An operator in gloves turns this knob to choose one of three fan speeds, 45° apart, and must see from above which one is set. It goes on a 6 mm steel shaft with a flat 1.5 mm from the axis, facing the middle mark; from the face of the control plate, the flat starts 7 mm up and the shaft ends 20 mm up. Round it stand a 10 mm threaded bush, 6 mm high, and a nut 16 mm across flats, 5 mm high, which should be hidden. The marks on the plate start at a radius of 24 mm. It must not slip or pull off, yet come off for service, and it is wiped with isopropyl alcohol. Need: 2,000 a year.

A wide skirt hides the nut and a narrow grip gives the fingers hold. The skirt is 42 mm across, so its edge stops 3 mm short of the marks. The grip is about 18 mm across with six ribs for gloves, and the knob is 21 mm high. A raised pointer on the flat's side shows the speed.

At 2,000 a year with ribs, pointer and a D-shaped bore in one piece, moulding in ABS fits. Walls are about 2 mm, but on the flat's side the boss is about 4 mm thick, which gives the set screw more thread and may leave a sink mark on the knob's top. Grip, ribs, boss and bore are tapered to leave the mould. Alcohol wiping still has to be tested on the ABS.

The knob runs 1 mm above the plate. Its boss starts 6 mm above its own base, 1 mm clear of the bush. The bore has 0.15 mm of ease round the shaft at its mouth and narrows to almost none at the top. An M3 cross hole, drilled and tapped 14 mm up, takes a set screw onto the flat, which holds the knob and lets it come off.

CAD program (FreeCAD, mm):

```python
"""Knob."""

import math

import FreeCAD as App
import Part
from FreeCAD import Vector

SHAFT_D = 6
SHAFT_FLAT = 1.5
KNOB_D, KNOB_H, GRIP_D, KNOB_WALL, SET_SCREW_Z = 42, 21, 18, 2, 14


def shaft_bore(z, height, taper, ease=0):
    radius, flat = SHAFT_D / 2 + ease, SHAFT_FLAT + ease
    inset = height * math.tan(math.radians(taper))
    bore = Part.makeCone(radius, radius - inset, height, Vector(0, 0, z))
    side = [(flat, z), (SHAFT_D, z), (SHAFT_D, z + height), (flat - inset, z + height), (flat, z)]
    wire = Part.makePolygon([Vector(-SHAFT_D, y, h) for y, h in side])
    return bore.cut(Part.Face(wire).extrude(Vector(2 * SHAFT_D, 0, 0)))


def rectangle(width, length, centre):
    x, y = width / 2, length / 2
    corners = [(-x, -y), (x, -y), (x, y), (-x, y), (-x, -y)]
    return Part.makePolygon([centre + Vector(a, b, 0) for a, b in corners])


tapped = True

skirt, grip, ceiling = KNOB_D / 2, GRIP_D / 2, KNOB_H - KNOB_WALL
section = [(skirt - KNOB_WALL, 0), (skirt, 0), (skirt - 0.1, 2), (12, 7), (grip + 0.5, 7), (grip, KNOB_H), (0, KNOB_H),
           (0, ceiling), (grip - KNOB_WALL, ceiling), (grip - KNOB_WALL + 0.5, 5), (11.5, 5)]
wire = Part.makePolygon([Vector(x, 0, z) for x, z in section + section[:1]])
p = Part.Face(wire).revolve(Vector(0, 0, 0), Vector(0, 0, 1), 360)

# every corner above the rim of the skirt
corners = [e for e in p.Edges if isinstance(e.Curve, Part.Circle) and e.Curve.Center.z > KNOB_WALL + 1]
p = p.makeFillet(0.8, corners)

boss = Part.makeCone(5.4, 5.7, ceiling - 6, Vector(0, 0, 6))
ribs = []  # grip ribs
for i in range(6):
    angle = math.radians(60 * i)
    ribs.append(Part.makeCone(1.5, 1, 14, Vector(grip * math.cos(angle), grip * math.sin(angle), 6)))

inset = 5 * math.tan(math.radians(2))
pointer = Part.makeLoft([rectangle(2, 5, Vector(0, 11, 5.5)),
                         rectangle(2 - 2 * inset, 5 - 2 * inset, Vector(0, 11, 10.5))], True, True)

p = p.multiFuse([boss, pointer] + ribs).removeSplitter()
p = p.cut(shaft_bore(6, ceiling - 6, taper=0.6, ease=0.15))
if tapped:
    p = p.cut(Part.makeCylinder(1.5, skirt, Vector(0, 0, SET_SCREW_Z), Vector(0, 1, 0)))  # M3, onto the flat

result = p.removeSplitter()
Part.show(result)
```
